Two of these a year join a camera mast to the back of a robot's hull.

- The mast is a 20 mm square tube. Its front face stands 25 mm behind the hull's rear panel.
- The joints are at 170 and 253 mm above ground, where cross tubes back the panel from inside.
- A cylinder hung on the mast pushes down on a valve with 1,000 N, so the mast is pushed up by as much. The force acts 43 mm to one side of the mast's middle.
- The mast must stay upright, because the camera sits on top of it.
- Outdoors, wet.

A gap of 25 mm under a two-way load suits a short box section. I saw it square from 20 x 20 x 1.5 mm tube in S355. It is as wide as the mast, so the weld runs along matching edges, and both can be cut from the same stock.

Each stay carries 500 N upward. The 43 mm offset adds 43 N m, which the pair takes as 520 N sideways each over their 83 mm spacing. Over 25 mm each force bends the tube by about 13 N m. With a section modulus of 637 mm³ that is 20 MPa each way. The push and pull between the stays adds about 4 MPa, so the sum is near 45 MPa against a yield of 355.

Solid bar would add weight for nothing. A flat plate would be weak in one of the two directions.

The part in build123d (millimetres):

```python
"""Mast stay, drawn upright: z = 0 is its end on the rear panel, and z runs level to the mast's front face."""

import math
from build123d import *

def sin(a): return math.sin(math.radians(a))


def cos(a): return math.cos(math.radians(a))


def tan(a): return math.tan(math.radians(a))


X, Y, Z = Vector(1, 0, 0), Vector(0, 1, 0), Vector(0, 0, 1)
SIDES = (-1, 1)  # right, left
UP = (Align.CENTER, Align.CENTER, Align.MIN)
BOTH_WALLS, ONE_WALL = "both walls", "one wall"  # holes in tubes
RIVET_NUT = (6, 9, 15)  # closed M4 rivet nut: hole, head, length
GASKET_GAP = 1
POST_SLEEVE, STAND_SLEEVE, UPRIGHT_SLEEVE = (8.4, 13, 23), (8.2, 12, 20), (6.6, 10, 22)
HULL_HALF = 210
WALL_T = 1.5
COVER_T = 1
INNER = HULL_HALF - WALL_T
TUBE, BIG_TUBE, TUBE_R = 20, 25, 1.5
THIN_WALL, TUBE_WALL, THICK_WALL, GEAR_WALL = 1.2, 1.5, 2, 3  # the covers' rails have the thinnest wall, the running gear the thickest
BAY = INNER - TUBE
DECK_Z = 400
DECK_FRONT = -313
DECK_REAR = 10
DECK_UNDER = DECK_Z - COVER_T
ROOF = DECK_UNDER - GASKET_GAP
GLACIS_Z = 391.5
GLACIS_SLOPE = 13
GLACIS_RAIL = 330
REAR_Y = 170
REAR_SLOPE = 39
REAR_INNER = REAR_Y - WALL_T
FLOOR_Z = 80
FLOOR_TOP = FLOOR_Z + COVER_T
FRONT_FLOOR_Z = 120
FRONT_POST_Y = -416
MID_POST_Y = -115
DECK_SCREWS, GLACIS_SCREWS, LID_SCREWS = (-285, -155, -25), (35, 175, 315), (40, 160)
SKID_LENGTH, SKID_SLOPE = 150, 14  # it grounds at 29 degrees of rearing, 9 before the inlet coupling
TRACK_CHAIN = dict(pitch=19.05, roller=12.07, between=11.68, inner=15.62, outer=19.32, plate=1.8, pin=5.72, pin_length=22.7, height=16.13,
                   tab=dict(height=13.5, span=57, length=18, holes=38.1, hole=6.4))
AXLE_Y = 60
ROAD_LINKS = (12, 22)
RETURN_AT = (-160, 242)
TRACK_RAIL_X, TRACK_RAIL_Z, WHEEL_POST_LOW, ARM_TRAIL, ARM_BOLTS, BRACKET_BOLTS = 244.5, 207.5, 120, 62, (133, 178), (-30, -62)
ARM_X = TRACK_RAIL_X - BIG_TUBE / 2  # the face that arms and stub axles seat on
MOTOR_PLATE = (-194, 124, 83, 186)
PIVOT_Z = 575
UPRIGHT_FOOT = 401
UPRIGHT_TOP = 610
UPRIGHT_BOLT_Z = 432
PIVOT_D = 12
STAND_TUBE_Z, STAND_TOP = (MOTOR_PLATE[3] + TUBE / 2, 364), 470  # the stand sits on the motor plates
STAND_HALF = BAY - 1.5
STAND_BOLT_X = 176
PIN_PLAY = 0.2
MAST_AT = (-107, 205)
MAST_LOW = 160
MAST_PIN_Z = 495
MAST_BOLT_D = 10
CAMERA_BOX_AT = (-116, 216, 631)
TRAY_Z = FRONT_FLOOR_Z + COVER_T


def at(x, y, z, axis=Z, toward=None):
    """A place whose z runs along axis and whose x points toward."""
    return Location(Plane((x, y, z), x_dir=toward or (Y if abs(axis.X) > 0.9 else X), z_dir=axis))


def glacis_z(y):
    return GLACIS_Z + (y - DECK_FRONT) * tan(GLACIS_SLOPE)


TRACK_PITCH = TRACK_CHAIN["pitch"]
ROAD_Y = [AXLE_Y - k * TRACK_PITCH for k in ROAD_LINKS]
WHEEL_POST_Y = [y - ARM_TRAIL for y in ROAD_Y]
STAND_FOOT = STAND_TUBE_Z[0] - TUBE / 2


def tube(size, length, start=0, end=0, holes=(), wall=TUBE_WALL):
    """Square tube along z, its ends sawn at these angles; holes are (diameter, z, axis, kind)."""
    return dict(size=size, length=length, start=start, end=end, holes=holes, wall=wall, corner=TUBE_R)


def sleeved(sleeve, z, axis):
    """The two holes of a sleeved bolt; the sleeve comes in from the side that axis points to."""
    return [(sleeve[1] + 0.3, z, axis, ONE_WALL), (sleeve[0], z, -axis, ONE_WALL)]


def square_tube(size, length, start, end, holes, wall, corner):
    with BuildPart() as piece:
        with BuildSketch(Plane.XY.offset(-size)):
            RectangleRounded(size, size, corner)
            Rectangle(size - 2 * wall, size - 2 * wall, mode=Mode.SUBTRACT)
        extrude(amount=length + 2 * size)
        split(bisect_by=Plane((0, 0, 0), z_dir=(0, -sin(start), cos(start))), keep=Keep.TOP)
        split(bisect_by=Plane((0, 0, length), z_dir=(0, -sin(end), cos(end))), keep=Keep.BOTTOM)
        for d, z, axis, kind in holes:
            with Locations(at(0, 0, z, axis)):
                Cylinder(d / 2, 2 * size, align=Align.CENTER if kind == BOTH_WALLS else UP, mode=Mode.SUBTRACT)
    return piece.part


TUBES = {
    "Deck rail": tube(TUBE, DECK_REAR - DECK_FRONT, holes=[(RIVET_NUT[0], DECK_REAR - y, Y, ONE_WALL) for y in DECK_SCREWS], wall=THIN_WALL),
    "Front rail": tube(TUBE, GLACIS_RAIL, -GLACIS_SLOPE, holes=[(RIVET_NUT[0], s - TUBE / 2 * tan(GLACIS_SLOPE), Y, ONE_WALL) for s in GLACIS_SCREWS], wall=THIN_WALL),
    "Rear rail": tube(TUBE, (REAR_INNER - TUBE - DECK_REAR) / cos(REAR_SLOPE), -REAR_SLOPE, -REAR_SLOPE, [(RIVET_NUT[0], s - TUBE / 2 * tan(REAR_SLOPE), Y, ONE_WALL) for s in LID_SCREWS], THIN_WALL),
    "Front post": tube(TUBE, glacis_z(FRONT_POST_Y) - TUBE / cos(GLACIS_SLOPE) - TRAY_Z, end=GLACIS_SLOPE, wall=THICK_WALL),
    "Mid post": tube(TUBE, ROOF - TUBE - FLOOR_TOP),
    "Stand post": tube(TUBE, ROOF - TUBE - FLOOR_TOP),
    "Cross tube": tube(TUBE, 2 * BAY, wall=THIN_WALL),
    "Front tube": tube(TUBE, 2 * INNER),
    "Rear tube": tube(TUBE, 2 * INNER),
    "Tail skid": tube(BIG_TUBE, SKID_LENGTH, -SKID_SLOPE, 30, wall=THICK_WALL),
    "Outrigger": tube(BIG_TUBE, ARM_X - HULL_HALF, wall=GEAR_WALL),
    "Track rail": tube(BIG_TUBE, MID_POST_Y - WHEEL_POST_Y[1] + BIG_TUBE, holes=[h for y in BRACKET_BOLTS for h in sleeved(POST_SLEEVE, MID_POST_Y + BIG_TUBE / 2 - RETURN_AT[0] - y, X)], wall=GEAR_WALL),
    "Wheel post": tube(BIG_TUBE, TRACK_RAIL_Z - BIG_TUBE / 2 - WHEEL_POST_LOW, holes=[h for z in ARM_BOLTS for h in sleeved(POST_SLEEVE, z - WHEEL_POST_LOW, X)], wall=GEAR_WALL),
    "Stand tube": tube(TUBE, 2 * STAND_HALF, holes=[h for s in SIDES for h in sleeved(STAND_SLEEVE, STAND_HALF + s * STAND_BOLT_X, X)]),
    "Stand leg": tube(TUBE, STAND_TOP - STAND_FOOT, holes=sleeved(UPRIGHT_SLEEVE, UPRIGHT_BOLT_Z - STAND_FOOT, Y)),
    "Upright": tube(BIG_TUBE, UPRIGHT_TOP - UPRIGHT_FOOT, holes=[*sleeved(UPRIGHT_SLEEVE, UPRIGHT_BOLT_Z - UPRIGHT_FOOT, Y), (PIVOT_D + 0.2, PIVOT_Z - UPRIGHT_FOOT, X, BOTH_WALLS)], wall=THICK_WALL),
    "Mast": tube(TUBE, CAMERA_BOX_AT[2] - MAST_LOW, holes=[(MAST_BOLT_D + PIN_PLAY, MAST_PIN_Z - MAST_LOW, X, BOTH_WALLS)]),
    "Mast stay": tube(TUBE, MAST_AT[1] - TUBE / 2 - REAR_Y),
}

result = square_tube(**TUBES['Mast stay'])
```
